This block joins three tubes at the lower end of a body-worn strut. Heights are from its underside. A 27.9 mm stem slides up through it. A carbon tube, 32 mm outside and 30 mm inside, is bonded into the top on the same axis, and the stem slides on up inside it. A spring tube of the same outside size stands 37 mm behind, kept from turning by a 3 mm dowel 9 mm up on its outer side. On the spring tube's axis an M6 bolt pulls the block upward with 425 N through a 12 mm thrust bearing under it. Two M4 screws pass from the outer side through a slot in the stem into a nut inside it: a clamp screw 6 mm up, whose head bears 17.5 mm from the stem's axis, and a headless guide screw 15 mm up. Half of the 600 a year go on the right of the wearer and half on the left. A fabric sleeve leaves 82 × 47 mm.

The spring's 425 N acts 37 mm off the carbon tube and bends its joint with 15.7 N m. A solid block milled from 6061 and anodised takes this without a welded or bolted joint.

Two round bosses of 18.5 mm radius leave 2.4 mm round each 32.2 mm socket, and the sockets leave 0.1 mm for adhesive. The carbon tube's socket is 17 mm deep; spread linearly over that lap, the bending gives about 10 MPa at its ends. Below it a 28 mm bore guides the stem over 21 mm. The spring tube stands on a 6 mm floor, which carries the bearing's push.

The front boss is 38 mm high, the rear one only 22. The clamp and dowel holes are drilled on both flanks, so one block serves left and right. The outline, 74 × 37 mm, fits the sleeve.

The part in build123d (millimetres):

```python
"""Foot block."""

import math
from build123d import *

RIGHT, LEFT = -1, 1
SIDES = (RIGHT, LEFT)
SPRING_X = -37
SOCKET_D = 32.2
CLOCK_Z = 9
CLOCK_HOLE = 3.05
BOSS_R, WAIST_R, GUIDE_D = 18.5, 9, 28
GUIDE_H, FOOT_H, FLOOR_T, CUP_H, LEAD_IN = 21, 38, 6, 22, 0.4
CLAMP_Z, CLAMP_PITCH, CLAMP_SEAT, CLAMP_HOLE, CLAMP_SPOT = 10.5, 9, 17.5, 4.2, 8
PRELOAD_HOLE = 6.1
UP = (Align.CENTER, Align.CENTER, Align.MIN)
DOWN = (Align.CENTER, Align.CENTER, Align.MAX)


def rims(piece, d):
    """The circles of that diameter, from the lowest up."""
    return piece.edges().filter_by(GeomType.CIRCLE).filter_by(lambda e: abs(2 * e.radius - d) < 0.01).sort_by(Axis.Z)


OUT = {RIGHT: Location(), LEFT: Rot(0, 0, 180)}  # turns a piece's -y side outward
ALONG_Y = Rot(90, 0, 0)  # turns a piece's +z to -y
CLAMP_HOLES = (CLAMP_Z - CLAMP_PITCH / 2, CLAMP_Z + CLAMP_PITCH / 2)


def twin_outline():
    """Two bosses, round the upright tube and the spring tube."""
    with BuildSketch() as outline:
        with Locations((0, 0), (SPRING_X, 0)):
            Circle(BOSS_R)
        rise = math.sqrt((BOSS_R + WAIST_R) ** 2 - SPRING_X ** 2 / 4)
        Polygon((0, 0), (SPRING_X / 2, rise), (SPRING_X, 0), (SPRING_X / 2, -rise), align=None)
        with Locations((SPRING_X / 2, rise), (SPRING_X / 2, -rise)):
            Circle(WAIST_R, mode=Mode.SUBTRACT)
    return outline.sketch


with BuildPart() as piece:
    extrude(twin_outline(), amount=CUP_H)
    Cylinder(BOSS_R, FOOT_H, align=UP)
    with Locations((0, 0, FOOT_H)):
        CounterBoreHole(GUIDE_D / 2, SOCKET_D / 2, FOOT_H - GUIDE_H, FOOT_H)
    with Locations((SPRING_X, 0, FLOOR_T)):
        Cylinder(SOCKET_D / 2, CUP_H, align=UP, mode=Mode.SUBTRACT)
        Cylinder(PRELOAD_HOLE / 2, FLOOR_T, align=DOWN, mode=Mode.SUBTRACT)
    chamfer([e for e in rims(piece, SOCKET_D) + rims(piece, GUIDE_D) if round(e.center().Z) in (0, CUP_H, FOOT_H)], LEAD_IN)
    with Locations(*[OUT[s] * Pos(0, -BOSS_R, z) * ALONG_Y for s in SIDES for z in CLAMP_HOLES]):  # one block serves both sides
        CounterBoreHole(CLAMP_HOLE / 2, CLAMP_SPOT / 2, BOSS_R - CLAMP_SEAT, BOSS_R)
    with Locations((SPRING_X, 0, CLOCK_Z)):
        Cylinder(CLOCK_HOLE / 2, 2 * BOSS_R + 1, rotation=(90, 0, 0), mode=Mode.SUBTRACT)

result = piece.part
```
